We need a housing for the main bearing of a switch shaft, on a 3 mm steel side plate with a Ø22.2 hole. Measure from the plate's outer face, along the shaft.

The bearing is a flanged dry bush: bore 14, outside 16, 11 mm long under a 1 mm flange of Ø22. A plastic cam hub turns with the shaft, and its end stands 18.5 mm out. It should run against the bush's flange with 0.5 mm of end play. From 6.5 mm outward the cam's hollow rim turns round the bearing, with Ø40 free inside it. An insulating washer lies on the plate's inner face, so nothing may stand out there.

A shock absorber's 700 N acts 52 mm outside the bush's middle, and the other bearing lies 84.5 mm inside it: 700 × 136.5 / 84.5 = 1,130 N. The shaft makes 3,000 throws of 86° indoors. Yearly need: 3,000.

A 3 mm plate is too thin to seat an 11 mm bush, so a turned boss is welded to it. S235 welds readily to the plate.

The body is 17 mm long. With the bush's 1 mm flange on its outer end, the running face lies 18 mm out and leaves the 0.5 mm of end play. The length also brings the bush closer to the overhung load than a bush in the plate would be. The bush then sees 1,130 / (14 × 12) = 6.7 MPa.

Ø26 gives a 5 mm wall round the Ø16 bore and leaves 7 mm to the turning rim. A Ø22 spigot centres the boss in the plate, and the shoulder sets it square. The spigot is 2.5 mm long, so it ends 0.5 mm below the plate's inner face and clears the washer. One bore runs right through, which leaves 1 mm round the 14 mm shaft beyond the bush.

A flanged bush has a radius of up to about 1 mm under its flange, which would ride on a sharp edge and hold the flange off its seat, and the 0.5 mm of end play would be lost. So the bore has a chamfer of 1.5 mm × 45° at its outer end; that leaves the flange a flat seat from Ø19 to Ø22. The boss still backs the bush over 9.5 mm. Even if these carried the whole load, the bush would see 1,130 / (14 × 9.5) = 8.5 MPa, which is light for a dry bush.

The model, in OpenSCAD:

```openscad
// Main boss.

$fn = 96;

FRAME_T = 3;
MAIN_BUSH = [14, 16, 12, 22];
MAIN_BOSS = [26, 22, 17];
BOSS_SPIGOT = FRAME_T - 0.5;
BUSH_CHAMFER = 1.5;  // clears the radius under the bush's flange
eps = 0.01;

module housing(boss, bush) {
    outer = boss[0];
    spigot = boss[1];
    long = boss[2];

    difference() {
        union() {
            cylinder(d = outer, h = long);
            translate([0, 0, -BOSS_SPIGOT])
                cylinder(d = spigot, h = BOSS_SPIGOT + eps);
        }
        translate([0, 0, -BOSS_SPIGOT - eps])
            cylinder(d = bush[1], h = BOSS_SPIGOT + long + 2 * eps);
        translate([0, 0, long - BUSH_CHAMFER])
            cylinder(d1 = bush[1], d2 = bush[1] + 2 * (BUSH_CHAMFER + eps), h = BUSH_CHAMFER + eps);
    }
}

housing(MAIN_BOSS, MAIN_BUSH);
```
